We need the part that closes a servo motor's housing at the rear and holds the rear bearing and resolver. Zero is its seat in the housing, a 72 bore 6 deep; positive is rearward, angles anticlockwise from the right seen from there.

- Bearing 12 x 32 x 10 runs from -15 to -5, carries 93 N and must slide. Behind it sits a wave washer, 25 x 31.6, 1.6 high when working.
- Resolver stator: 37 outside, 6 long, from 2, its coils 2.5 longer at each end within 32 diameter. Three M3 clamps on a 43 circle at 0, 120 and 240°, with hubs 1 long under their lips, let it turn.
- Four M3 tie rods on a 65 circle at 40, 140, 220 and 320°, with 6 mm heads at 16.5, press with 3,000 N each. In front each runs in an insulating tube, 4 outside, glued 1.5 deep into this part.
- 2 mm pin at 280°, at 1.5, stands 3.5 into the bore.
- Cap, 72 inside, with radial M3 screws at 12, at 30, 150 and 270°.
- A 3 x 10.5 plug and an earth lead pass through. The earth lead's lug is screwed to this part, on bare metal at the rear, with an M3 screw. Leads in front must not touch the shaft; coil ends there leave 40.9 diameter.

Splash-proof; 1,200 a year.

Bearing and resolver must share an axis, so both seats are turned in one piece of aluminium 6061-T6; milling and drilling follow.

The disc is 71.95 outside and 16.5 deep. Its rim, bored to 58, takes the rods' heads and leaves the middle open for resolver and plug. Two O-ring grooves seal it, one in the housing and one in the cap. The cap's ring lies behind the cap screws, and their holes are blind, so water stops there.

The bearing's bore is 32.02 for sliding, with a groove for an O-ring that keeps the outer ring from creeping. The washer's floor is at -3.4.

A boss of 35 outside runs forward to -23, about 3 clear of the coil ends, and fences the leads off the shaft. Two crescents, 7 wide, let the plug and the earth lead through. The floor round the resolver lies 1.2 below the resolver's rear face, so the clamps press on the resolver.

The part in CadQuery (millimetres):

```python
"""Rear carrier. z is the distance rearward from the motor's mounting face: the brief's zero is at z = 199."""

import math
import cadquery as cq

LEAD_IN = 0.5
EDGE_BREAK = 0.3
DRILL_POINT = 0.18  # of the diameter, at 140 degrees
SMALL_D = 3
SMALL_PITCH = 0.5
SPIGOT_PLAY = 0.05  # off each spigot's diameter
RING_DEPTH = 0.75
RING_W = 1.3
CARRIER_RINGS_AT = (203, 213.1)
CREEP_RING_AT = 188.4  # in the rear bearing's seat: it keeps the sliding outer ring from turning
BODY_D = 77
HOUSING_END = 205
SEAT_D, SEAT_L = 72, 6  # the housing's seat for this part
PIN_D = 2
PIN_ANGLE = 280
PIN_SLOT_W, PIN_SLOT_R, PIN_ROOM = 2.1, 32.9, 0.3
ROD_CIRCLE = 65
ROD_CLEAR_D = 3.4
ROD_ANGLES = (40, 140, 220, 320)  # each behind a stator tooth
TUBE_SEAT_D = 4.05
TUBE_SEAT_L = 1.5
REAR_BEARING = (12, 32, 10)  # 6201, floating
TAIL_ALLOWANCE = 0.2  # the rear bearing is drawn this far behind its running place
REAR_BEARING_AT = 184 + TAIL_ALLOWANCE
REAR_SEAT_D = REAR_BEARING[1] + 0.02  # the outer ring slides in it
REAR_BEARING_END = REAR_BEARING_AT + REAR_BEARING[2]
RESOLVER_D = 37
RESOLVER_AT = 201
RESOLVER_L = 6
RESOLVER_END = RESOLVER_AT + RESOLVER_L
CLAMP_R, CLAMP_ANGLES = 21.5, (0, 120, 240)
CLAMP_HUB_L = 1
CLAMP_DRAW = 0.2
WAVE_WASHER = (25, 31.6, 0.5, 1.6 - TAIL_ALLOWANCE)  # bore, outside, sheet, height; from 2.6 free it gives 130 N at its working height of 1.6
WASHER_SEAT = REAR_BEARING_END + WAVE_WASHER[3]
CARRIER_BOSS_D, CARRIER_BOSS_AT, REAR_SEAT_AT = 40, 184.5, 183
SHROUD_BORE, SHROUD_D, CARRIER_AT = 33, 35, 176  # the boss runs on under the coil ends, 3 clear, and keeps the leads off the shaft
CARRIER_DISC_AT = HOUSING_END - SEAT_L
CARRIER_PIN_AT = CARRIER_DISC_AT + 1.5
CARRIER_FLOOR = RESOLVER_END - CLAMP_HUB_L - CLAMP_DRAW
CARRIER_RIM_D, CARRIER_END = 58, 215.5
CARRIER_WEB_D, CARRIER_WEB_END, COIL_ROOM_D = 25, 197.5, 34
CRESCENT_R, CRESCENT_W, CRESCENT_ARC = 25, 7, 40
CRESCENT_ANGLES = (56, 146)  # where they begin: one for the resolver's leads, one for the earth lead
EARTH_R, EARTH_ANGLE = 25, 218
CAP_SCREW_AT, CAP_SCREW_ANGLES = 211, (30, 150, 270)
CAP_TAP_DEPTH = 4.4
CAP_DRILL_DEPTH = 5.2


def polar(radius, angle):
    return radius * math.cos(math.radians(angle)), radius * math.sin(math.radians(angle))


def on_circle(diameter, angles):
    return [polar(diameter / 2, a) for a in angles]


def half_section(*outlines):
    """The face between (diameter, z) points, to be revolved about z."""
    return cq.Workplane("XZ").polyline([(d / 2, z) for outline in outlines for d, z in outline]).close()


def groove(mouth_d, floor_d, z, width):
    return half_section([(mouth_d, z), (floor_d, z), (floor_d, z + width), (mouth_d, z + width)])


def blind_hole(diameter, depth, thread=None):
    """A drilled hole from z = 0 down, with the drill's point; thread: (diameter, depth) of a tap in it."""
    mouth = [(thread[0], 0), (thread[0], -thread[1]), (diameter, -thread[1])] if thread else [(diameter, 0)]
    return half_section([(0, 0), *mouth, (diameter, -depth), (0, -depth - DRILL_POINT * diameter)]).revolve()


def radial(angle, radius, z):
    """A plane at that radius whose normal points away from the axis."""
    return cq.Plane(origin=(*polar(radius, angle), z), xDir=(0, 0, 1), normal=(*polar(1, angle), 0))


def crescent(start):
    """An arc-shaped slot with round ends, through the disc."""
    end, middle = start + CRESCENT_ARC, start + CRESCENT_ARC / 2
    inner, outer = CRESCENT_R - CRESCENT_W / 2, CRESCENT_R + CRESCENT_W / 2

    def tip(angle, side):
        (x, y), (dx, dy) = polar(CRESCENT_R, angle), polar(CRESCENT_W / 2, angle + side)
        return x + dx, y + dy

    return (
        cq.Workplane("XY", origin=(0, 0, CARRIER_DISC_AT))
        .moveTo(*polar(outer, start))
        .threePointArc(polar(outer, middle), polar(outer, end))
        .threePointArc(tip(end, 90), polar(inner, end))
        .threePointArc(polar(inner, middle), polar(inner, start))
        .threePointArc(tip(start, -90), polar(outer, start))
        .close()
        .extrude(CARRIER_END - CARRIER_DISC_AT)
    )


def disc_holes(points, diameter, depth):
    """Round holes from the disc's front face rearward."""
    return cq.Workplane("XY", origin=(0, 0, CARRIER_DISC_AT)).pushPoints(points).circle(diameter / 2).extrude(depth)


def pin_slot():
    """Open to the outside, for a pin in the housing's wall."""
    return (
        cq.Workplane("XY", origin=(0, 0, CARRIER_DISC_AT))
        .pushPoints([polar(BODY_D / 2, PIN_ANGLE)])
        .slot2D(2 * (BODY_D / 2 - PIN_SLOT_R) + PIN_SLOT_W, PIN_SLOT_W, PIN_ANGLE)
        .extrude(CARRIER_SLOT_END - CARRIER_DISC_AT)
    )


SPIGOT_D = SEAT_D - SPIGOT_PLAY
CARRIER_SLOT_END = CARRIER_PIN_AT + PIN_D / 2 + PIN_ROOM
CARRIER_FRONT = [(SHROUD_D - 2 * EDGE_BREAK, CARRIER_AT), (SHROUD_D, CARRIER_AT + EDGE_BREAK), (SHROUD_D, CARRIER_BOSS_AT - (CARRIER_BOSS_D - SHROUD_D) / 2),
                 (CARRIER_BOSS_D, CARRIER_BOSS_AT), (CARRIER_BOSS_D, CARRIER_DISC_AT),
                 (SPIGOT_D - 2 * EDGE_BREAK, CARRIER_DISC_AT), (SPIGOT_D, CARRIER_DISC_AT + EDGE_BREAK)]
CARRIER_REAR = [(SPIGOT_D - 2 * EDGE_BREAK, CARRIER_END), (SPIGOT_D, CARRIER_END - EDGE_BREAK)]
CARRIER_SEAT = [(SHROUD_BORE + 2 * EDGE_BREAK, CARRIER_AT), (SHROUD_BORE, CARRIER_AT + EDGE_BREAK), (SHROUD_BORE, REAR_SEAT_AT - LEAD_IN),
                (REAR_SEAT_D, REAR_SEAT_AT + LEAD_IN), (REAR_SEAT_D, WASHER_SEAT), (CARRIER_WEB_D, WASHER_SEAT)]
CARRIER_ROOM = [(CARRIER_RIM_D, CARRIER_END), (CARRIER_RIM_D, CARRIER_FLOOR), (RESOLVER_D + 2 * EDGE_BREAK, CARRIER_FLOOR), (RESOLVER_D, CARRIER_FLOOR - EDGE_BREAK),
                (RESOLVER_D, RESOLVER_AT), (COIL_ROOM_D, RESOLVER_AT), (COIL_ROOM_D, CARRIER_WEB_END), (CARRIER_WEB_D, CARRIER_WEB_END)]

carrier = half_section(CARRIER_FRONT, CARRIER_REAR[::-1], CARRIER_ROOM, CARRIER_SEAT[::-1]).revolve()
for z in CARRIER_RINGS_AT:
    carrier = carrier.cut(groove(SPIGOT_D, SPIGOT_D - 2 * RING_DEPTH, z, RING_W).revolve())
carrier = carrier.cut(groove(REAR_SEAT_D, REAR_SEAT_D + 2 * RING_DEPTH, CREEP_RING_AT, RING_W).revolve())

for start in CRESCENT_ANGLES:
    carrier = carrier.cut(crescent(start))
rods = on_circle(ROD_CIRCLE, ROD_ANGLES)
small_holes = [*on_circle(2 * CLAMP_R, CLAMP_ANGLES), polar(EARTH_R, EARTH_ANGLE)]
carrier = (
    carrier
    .cut(disc_holes(rods, ROD_CLEAR_D, CARRIER_END - CARRIER_DISC_AT))
    .cut(disc_holes(small_holes, SMALL_D, CARRIER_END - CARRIER_DISC_AT))
    .cut(disc_holes(rods, TUBE_SEAT_D, TUBE_SEAT_L))
    .cut(pin_slot())
)

cap_hole = blind_hole(SMALL_D - SMALL_PITCH, CAP_DRILL_DEPTH, (SMALL_D, CAP_TAP_DEPTH)).val()
for a in CAP_SCREW_ANGLES:
    place = cq.Location(radial(a, SPIGOT_D / 2, CAP_SCREW_AT))
    carrier = carrier.cut(cq.Workplane(obj=cap_hole.moved(place)))

result = carrier
```
